Plastic totes 400 mm wide and up to 50 kg roll into a conveyor lane at 0.3 m/s, up to 15 mm off line, and some are set in by hand from above; this part, 100 a year, guides them on the left with up to 100 N of side force. It mounts on a 3 mm steel web: from that web's lane side, the roller tops and the lane's middle, a centred tote's side runs 30 mm out, and 5.5 mm holes lie 13 mm up at -450, -287, -41, 205 and 430 mm along. The web is 35 mm high above the rollers and begins at -479 mm, where totes enter; a cross bar closes the lane from 452 mm, and the rollers reach almost to the web.

Plastic totes rub along this piece all day, so it is HDPE, which slides well and spares them. It is sawn from profile, and the lead-in and holes are machined.

A width of 24 mm leaves 6 mm beside a centred tote. The foot sits 3 mm above the rollers, and the top 31 mm above them, below the web's edge. The upper inner edge is bevelled at 45°, so a tote set down slightly off slides into the lane. A rebate of 3 x 6 mm runs along the top beside the web.

Over the first 150 mm the rail narrows to 5 mm. That opens the entry by 19 mm, and with the 6 mm of clearance it catches a tote that comes in 15 mm off.

Four blind M5 threads, 15 mm deep, take screws from outside the web. The fifth, in the lead-in, goes right through because only 8 mm of plastic is left there; its screw must enter no more than that.

The model, in build123d:

```python
"""Guide rail left. Origin on the web's lane side, at the lane's middle and the rail's foot, 3 above the roller tops; x points into the lane, z up.
RAIL_FOOT and RAIL_SCREW_Z count from a level 250 below the roller tops."""

import math
from build123d import *

PITCH = {3: 0.5, 4: 0.7, 5: 0.8, 6: 1, 8: 1.25, 10: 1.5}  # ISO 261 coarse threads
RAIL_FOOT, RAIL_W, RAIL_H, RAIL_NOSE, RAIL_CREST, RAIL_REBATE = 253, 24, 28, 13, 9, (3, 6)  # the guides stand 6 clear of each side of a 600 x 400 tote (ISO 3394)
RAIL_FROM, RAIL_TO, RAIL_LEAD_L, RAIL_LEAD_W, RAIL_SCREW_Y, RAIL_SCREW_Z = -476, 450, 150, 5, (-287, -41, 205, 430), 263
RAIL_END_SCREW_Y = -450  # its hole shows in the lead-in


def tan(angle):
    return math.tan(math.radians(angle))


def facing(origin, z_dir, x_dir=None):
    """A place whose z axis points along z_dir."""
    return Location(Plane(origin, x_dir or ((0, 1, 0) if abs(z_dir[0]) > 0.9 else (1, 0, 0)), z_dir))


def turned(*profile):
    """A solid of revolution about z, from (diameter, z) points."""
    return Solid.revolve(Face(Wire.make_polygon([(d / 2, 0, z) for d, z in profile])), 360, Axis.Z)


def drill(diameter, points, plane=Plane.XY, depth=None):
    """Holes square to a plane: through all, or reaching depth to either side of it."""
    with Locations(*[plane.location * Pos(*p) for p in points]):
        Hole(diameter / 2, depth)


def blind(diameter, depth, core, core_depth, places):
    """Tapped or reamed blind holes, with the drill's run-out and point, along -z of each place."""
    with Locations(*places):
        add(turned((0, 0), (diameter, 0), (diameter, -depth), (core, -depth), (core, -core_depth), (0, -core_depth - core / 2 / tan(59))), mode=Mode.SUBTRACT)


def tap_blind(size, depth, places):
    blind(size, depth, round(size - PITCH[size] + 0.01, 1), depth + 3 * PITCH[size], places)


RAIL_SECTION = [(0, 0), (RAIL_W, 0), (RAIL_W, RAIL_NOSE), (RAIL_CREST, RAIL_H), (RAIL_REBATE[0], RAIL_H), (RAIL_REBATE[0], RAIL_H - RAIL_REBATE[1]), (0, RAIL_H - RAIL_REBATE[1])]

with BuildPart(mode=Mode.PRIVATE) as rail:
    with BuildSketch(Plane.XZ.offset(-RAIL_TO)):
        Polygon(*RAIL_SECTION, align=None)
    extrude(amount=RAIL_TO - RAIL_FROM)
    with BuildSketch():  # lead-in for the tote
        Polygon((RAIL_LEAD_W, RAIL_FROM), (RAIL_W, RAIL_FROM), (RAIL_W, RAIL_FROM + RAIL_LEAD_L), align=None)
    extrude(amount=RAIL_H, mode=Mode.SUBTRACT)
    tap_blind(5, 15, [facing((0, y, RAIL_SCREW_Z - RAIL_FOOT), (-1, 0, 0)) for y in RAIL_SCREW_Y])
    drill(5, [(RAIL_END_SCREW_Y, RAIL_SCREW_Z - RAIL_FOOT)], Plane.YZ)

result = rail.part
```
